This is the moving cutting jaw of a two-handed garden lopper; it shears green branches up to 25 mm against a hooked jaw. Take the pivot axis as datum, with x toward the tip. The blade turns on a 9.88 mm steel shoulder, under a bolt head 15 mm across. A seated branch lies 32 mm ahead, and the hook's tip is 75 mm ahead.

The handle runs parallel to x, offset 15.5 mm to the cutting side. It starts 80 mm behind the pivot and gives 80 mm of depth in a 19 mm bore, with a plastic liner that needs at least 0.5 mm all round. A 4 mm cross pin sits 88.5 mm behind the pivot. A 19 mm stop washer, centred 58 mm behind it, strikes the opposite edge. The hand pushes with 200 N, 787 mm behind the pivot. Sap and rain are normal; 60,000 a year.

Bending where the handle begins sets the section: 200 N × 707 mm = 141 N m. A tang 17 × 5.5 mm sees 534 MPa, so I use C45 strip, blanked, hardened and ground, with the tang tempered softer. At 4.5 mm it would see 652 MPa. The tang tapers 0.4° a side to wedge into its liner, and its stretched edge runs into the jaw without a shoulder.

That thickness would split wood rather than slice it. The outer face is therefore thinned at 4° from 12 mm out, clear of the bolt head. The convex edge has a 22° bevel honed at 30°, on the outer face only, so the flat face slides against the hook. The edge is ground 0.6 mm back through the blank's torn rim.

The pivot hole is reamed to 10 mm, which leaves running play after the black non-stick coat. A raised land on the inner edge meets the stop washer.

The part in CadQuery (millimetres):

```python
"""Blade."""

import math
import cadquery as cq

PIN_D = 4
JAW_T = 5.5  # both jaws are ground from one strip and take the same sleeve
THIN_FROM, THIN_WAY, THIN_ANGLE = 12, -70, 4  # beyond the bolt's head the blade's outer face is ground thinner toward the edge
PIVOT_D = 10
HANDLE_OFFSET, FERRULE_AT, NECK_L, NECK_R = 15.5, 80, 5.5, 20
TANG_L, TANG_W, TANG_TAPER, TANG_PIN_AT = 80, 17, 0.4, 8.5  # the taper wedges the sleeve into the tube
EDGE_R, EDGE_STOCK = 45, 0.6  # the blank's sheared rim is ground away
BEVEL, HONE = (22, 0.4), (30, 0)  # on the blade's outer face: angle, and how far beyond the edge it runs out
BEVEL_FROM, BEVEL_TO = 236, 330  # their sweep about the edge's centre


def tang_half(z):
    """Half the tang's width, z behind the ferrule's face."""
    return TANG_W / 2 - z * math.tan(math.radians(TANG_TAPER))


def tang(middle):
    """Corners (x, y, radius) of a tang, out along its upper edge and back along its lower one."""
    edge = [(TANG_L, tang_half(TANG_L) - 1.5, 2.5), (TANG_L - 4, tang_half(TANG_L - 4), 2.5), (-NECK_L, tang_half(-NECK_L), NECK_R)]
    return [(-FERRULE_AT - z, middle + y, r) for z, y, r in edge[::-1]] + [(-FERRULE_AT - z, middle - y, r) for z, y, r in edge]


def tang_hole(side):
    return -FERRULE_AT - TANG_PIN_AT, side * HANDLE_OFFSET


BLADE_OUTLINE = [
    *tang(-HANDLE_OFFSET), (-3.5, -11.5, 15), (36, -46.5, EDGE_R), (68.5, -12, 1),
    (-3.5, 14, 30), (-40, -0.5, 20), (-66.5, 3.5, 2.5)]


def corner_arc(corners, i):
    """Start, middle, end and centre of the arc that rounds corner i."""
    before, corner, after = (cq.Vector(*corners[j % len(corners)][:2]) for j in (i - 1, i, i + 1))
    r = corners[i][2]
    u, v = (before - corner).normalized(), (after - corner).normalized()
    half = u.getAngle(v) / 2
    inward = (u + v).normalized()
    centre = corner + inward * (r / math.sin(half))
    reach = r / math.tan(half)
    return corner + u * reach, centre - inward * r, corner + v * reach, centre


def outline(corners):
    """A closed wire through corners (x, y, radius)."""
    start = corner_arc(corners, 0)[0]
    wire = cq.Workplane("XY").moveTo(start.x, start.y)
    for i in range(len(corners)):
        start, middle, end, _ = corner_arc(corners, i)
        if i:
            wire = wire.lineTo(start.x, start.y)
        wire = wire.threePointArc((middle.x, middle.y), (end.x, end.y))
    return wire.close()


def edge_centre():
    i = max(range(len(BLADE_OUTLINE)), key=lambda i: BLADE_OUTLINE[i][2])
    return corner_arc(BLADE_OUTLINE, i)[3]


centre, rise = edge_centre(), JAW_T + 1
blade = (
    outline(BLADE_OUTLINE)
    .moveTo(0, 0).circle(PIVOT_D / 2)
    .moveTo(*tang_hole(-1)).circle(PIN_D / 2)
    .extrude(-JAW_T)
)

thin_l = 60
thinning = (
    cq.Workplane("XZ")
    .polyline([
        (THIN_FROM, -JAW_T),
        (THIN_FROM + thin_l, -JAW_T + thin_l * math.tan(math.radians(THIN_ANGLE))),
        (THIN_FROM + thin_l, -rise),
        (THIN_FROM, -rise)])
    .close()
    .extrude(100, both=True)
    .rotate((0, 0, 0), (0, 0, 1), THIN_WAY)
)
blade = blade.cut(thinning)

for angle, beyond in (BEVEL, HONE):
    edge_r = EDGE_R - EDGE_STOCK + beyond
    grind = (
        cq.Workplane("XZ")
        .polyline([
            (edge_r, 0),
            (edge_r - rise / math.tan(math.radians(angle)), -rise),
            (edge_r + 3, -rise),
            (edge_r + 3, 0)])
        .close()
        .revolve(BEVEL_TO - BEVEL_FROM, (0, 0, 0), (0, 1, 0))
        .rotate((0, 0, 0), (0, 0, 1), BEVEL_FROM)
        .translate(centre)
    )
    blade = blade.cut(grind)

result = blade
```
